A quadcopter arm is made of two upright sheets, 1.5 mm thick with 21 mm between them. Alone, each bends easily sideways. The part wanted here ties them together. Lengths u are from the frame's centre.
- Both sheets have slots 1.6 mm wide for 13 mm tabs, centred at u 75, 135.5 and 196 and 2.75 mm below the arm's top edge.
- Pillars limit its length to between u 64 and 205.
- The frame's centre plates hold the arm's root and end at u 69.
- A 5 mm cross pillar passes at u 151.5, its top 4 mm below the arm's top edge.
- A knock or a careless lift puts 20 N sideways on the motor at u 225.
- The sheets must close squarely on it.
- It should be light and cheap, as 8,000 are used a year.

Sideways, one sheet 30 mm deep and 1.5 mm thick has a second moment of only 8 mm⁴. Tied 22.5 mm apart, the pair works as the flanges of a beam. The 20 N then becomes 20 × 156 / 22.5 = 139 N of push and pull in the sheets, and this part only has to carry the shear between them.

So 1.5 mm phenolic laminate is enough. It also fits the slots and stays 0.5 mm above the cross pillar. It is routed from flat sheet.

The body runs from u 68.5 to 202.5 and is 21 mm wide, with three tabs a side. Nine pairs of slanted openings at 14 mm pitch take out weight. The bars left between them are about 6 mm wide and lie at 45°, the direction in which shear pulls and pushes. The outer end has a V notch.

Reliefs at the tab roots let the sheets close right up to the edge.

The part in FreeCAD (millimetres):

```python
"""Arm web. x is u; z = 0 is the web's underside, 3.5 mm below the arm's top edge."""

import math

import FreeCAD as App
import Part
from FreeCAD import Vector

SHEET = 1.5
CORNER_R = 1  # usual inside corner of a routed plate
LEAD_IN = 0.4  # rounds the corners of the tabs
RELIEF_R = 0.9  # at the roots of tabs, so that the plates seat flat
ARM_INSIDE = 21
WEB_FROM = 68.5
WEB_TO = 202.5
WEB_TAB = 13
WEB_TABS = (WEB_FROM + WEB_TAB / 2, (WEB_FROM + WEB_TO) / 2, WEB_TO - WEB_TAB / 2)
WEB_NOTCH_AT = 193.5
CHEVRONS, CHEVRON_FROM, CHEVRON_PITCH, CHEVRON_L = 9, 70, 14, 5.5
CHEVRON_IN, CHEVRON_OUT, CHEVRON_R = 1.2, 7, 0.9
SIDES = (-1, 1)


def line(start, end):
    return Part.LineSegment(Vector(*start), Vector(*end)).toShape()


def arc(start, middle, end):
    return Part.Arc(Vector(*start), Vector(*middle), Vector(*end)).toShape()


def rounded(points, radius):
    """A polygon with round corners."""
    points = [Vector(*p) for p in points]
    corners = []
    for i, corner in enumerate(points):
        back = (points[i - 1] - corner).normalize()
        ahead = (points[(i + 1) % len(points)] - corner).normalize()
        half_angle = back.getAngle(ahead) / 2
        setback = radius / math.tan(half_angle)
        middle = (back + ahead).normalize() * (radius / math.sin(half_angle) - radius)
        corners.append((corner + back * setback, corner + middle, corner + ahead * setback))
    edges = []
    for i, corner in enumerate(corners):
        edges.append(line(corners[i - 1][2], corner[0]))
        edges.append(arc(*corner))
    return Part.Face(Part.Wire(edges))


half, slant = ARM_INSIDE / 2, CHEVRON_OUT - CHEVRON_IN
tab_roots = [u + side * (WEB_TAB / 2 + RELIEF_R) for u in WEB_TABS for side in SIDES][1:-1]

# One long side from left to right, with its tabs and the reliefs at their roots
tip = half + SHEET
shoulder = tip - LEAD_IN
inset = LEAD_IN * (1 - math.sqrt(0.5))
edges = []
for i, u in enumerate(WEB_TABS):
    left, right = u - WEB_TAB / 2, u + WEB_TAB / 2
    edges += [
        arc((left, shoulder), (left + inset, tip - inset), (left + LEAD_IN, tip)),
        line((left + LEAD_IN, tip), (right - LEAD_IN, tip)),
        arc((right - LEAD_IN, tip), (right - inset, tip - inset), (right, shoulder)),
    ]
    if i < len(WEB_TABS) - 1:
        start, end = tab_roots[2 * i], tab_roots[2 * i + 1]
        edges += [
            line((right, shoulder), (right, half)),
            arc((start - RELIEF_R, half), (start, half - RELIEF_R), (start + RELIEF_R, half)),
            line((start + RELIEF_R, half), (end - RELIEF_R, half)),
            arc((end - RELIEF_R, half), (end, half - RELIEF_R), (end + RELIEF_R, half)),
            line((end + RELIEF_R, half), (end + RELIEF_R, shoulder)),
        ]
edges.append(line((WEB_TO, shoulder), (WEB_TO, -shoulder)))

# The other half of the outline is the same, turned about the middle
middle = Vector((WEB_FROM + WEB_TO) / 2, 0, 0)
edges += [e.rotated(middle, Vector(0, 0, 1), 180) for e in edges]
web = Part.Face(Part.Wire(edges)).extrude(Vector(0, 0, SHEET))

# Notch and chevrons
notch = rounded([(WEB_NOTCH_AT, 0), (WEB_NOTCH_AT + ARM_INSIDE, -ARM_INSIDE), (WEB_NOTCH_AT + ARM_INSIDE, ARM_INSIDE)], CORNER_R)
openings = [notch.extrude(Vector(0, 0, SHEET))]
for side in SIDES:
    opening = rounded([(0, side * CHEVRON_IN), (CHEVRON_L, side * CHEVRON_IN), (CHEVRON_L + slant, side * CHEVRON_OUT), (slant, side * CHEVRON_OUT)], CHEVRON_R)
    opening = opening.extrude(Vector(0, 0, SHEET))
    for i in range(CHEVRONS):
        openings.append(opening.translated(Vector(CHEVRON_FROM + i * CHEVRON_PITCH, 0, 0)))
web = web.cut(openings)

result = web
Part.show(result)
```
